- Sets the squeeze of a spring pack: turned by hand to its place, it then anchors three bolts that compress the springs.
- Runs on the hub's 3 3/4-16 UN-2A thread (95.25 mm), interrupted by two flats 82.55 mm apart.
- Bolts: 5/16-24, 15.875 mm long under the head, on a 114.3 mm circle at 120 degrees. With heads seated, their tips must stand 4.175 mm below the nut's underside.
- The heads are 12.7 mm across flats. Their threads stop short of the head, with a fillet below it.
- Total force 26.6 kN, back through the bolts into the thread.
- Room: 190 mm across; 24 mm from the nut's underside to the hub's end, heads included.
- Dusty; 3,000 a year.

Bolt length settles the thickness: 15.875 less 4.175 leaves 11.7 mm. Any other value would shift the highest spring setting.

Each bolt hole has a counterbore, 9.3 mm wide and 2.7 mm deep, for the fillet and thread run-out, so the head seats squarely. That leaves 9 mm of tapped thread, 1.1 times the bolt's diameter, for 8.9 kN.

At 133.35 mm outside, about 4.8 mm of wall remains on either side of the counterbores, and the hex heads sit wholly on the flat top. The upper rim has a 2 mm radius. Chamfers of 1.2 mm at both thread mouths help the nut start on the interrupted thread.

I turn and thread it from thick C45 tube, which wastes far less than solid bar with a 94 mm hole. Drilling, counterboring and tapping follow.

The model, in build123d:

```python
"""Adjusting nut."""

from math import hypot, radians, tan
from build123d import *

EDGE = 0.5
HUB_L = 3.875 * IN
BARREL_D, THREAD_P = 3.75 * IN, IN / 16  # 3 3/4-16 UN-2A and 2B
NUT_ROOT_D = BARREL_D + 0.1
NUT_MINOR_D, NUT_ROOT = 93.65, 0.2
FLATS_TURN = 90
LEAD_IN = 1.2
FLANGE_Z = 0.75 * IN
SPROCKET_T = 17.6
FACING_T = 3 / 16 * IN
PLATE_T = 5 / 16 * IN
SPRING_D = 162
SPRING_T = 3
SPRING_BORE, SPRING_CONE = 114, 5.7
SPRING_W = (SPRING_D - SPRING_BORE) / 2
NEST = SPRING_T * hypot(SPRING_W, SPRING_CONE) / SPRING_W
PRELOAD = 0.8  # squeeze as set
NUT_D, NUT_T, NUT_R = 5.25 * IN, 11.7, 2
SEAT_T = 5
TRACK_H = 1
BOLTS, BOLT_CIRCLE, BOLT_START = 3, 4.5 * IN, -65
BOLT_D = 5 / 16 * IN
BOLT_L = 0.625 * IN
RUNOUT_D, RUNOUT_H = 9.3, 2.7  # takes the fillet and thread run-out under an ASME B18.2.1 head
SPROCKET_Z = FLANGE_Z + FACING_T
PLATE_Z = SPROCKET_Z + SPROCKET_T + FACING_T
SPRING_Z = PLATE_Z + PLATE_T - PRELOAD / 2
SEAT_Z = SPRING_Z + SPRING_CONE + 2 * NEST - PRELOAD / 2
PILOT_TOP = SEAT_Z + SEAT_T
STROKE = BOLT_L - NUT_T - TRACK_H  # highest setting: nut finger tight, then the heads seated
NUT_Z = PILOT_TOP + STROKE
BOLT_XY = [(p.position.X, p.position.Y) for p in PolarLocations(BOLT_CIRCLE / 2, BOLTS, BOLT_START)]


def make_thread_groove(root_d, crest_d, floor):
    """One turn of a 60 degree groove, from z = 0 up; it starts on a flat of the hub."""
    root, depth = root_d / 2, 1.1 * (crest_d - root_d) / 2
    mouth = floor / 2 + abs(depth) * tan(radians(30))
    with BuildPart() as groove:
        with BuildLine() as turn:
            Helix(THREAD_P, THREAD_P, root)
        with BuildSketch(Plane.XZ):
            Polygon((root, -floor / 2), (root + depth, -mouth), (root + depth, mouth), (root, floor / 2), align=None)
        sweep(path=turn.line, is_frenet=True)
    return groove.part.rotate(Axis.Z, 90)


groove = make_thread_groove(NUT_ROOT_D, NUT_MINOR_D, NUT_ROOT).rotate(Axis.Z, FLATS_TURN)
start = (HUB_L - NUT_Z + THREAD_P / 2) % THREAD_P  # its grooves take the hub's crests
with BuildPart() as nut:
    with BuildSketch(Plane.XZ) as section:
        with Locations((NUT_MINOR_D / 2, 0)):
            Rectangle((NUT_D - NUT_MINOR_D) / 2, NUT_T, align=Align.MIN)
        fillet(section.vertices().sort_by_distance((NUT_D / 2, NUT_T))[0], NUT_R)
        chamfer(section.vertices().sort_by_distance((NUT_D / 2, 0))[0], EDGE)
        chamfer(section.vertices().group_by(Axis.X)[0], LEAD_IN)
    revolve()
    with Locations(Plane.XY.offset(NUT_T)), Locations(BOLT_XY):
        CounterBoreHole(BOLT_D / 2, RUNOUT_D / 2, RUNOUT_H)
    with Locations([(0, 0, start + n * THREAD_P) for n in range(-1, int(NUT_T / THREAD_P) + 1)]):
        add(groove, mode=Mode.SUBTRACT)

result = nut.part
```
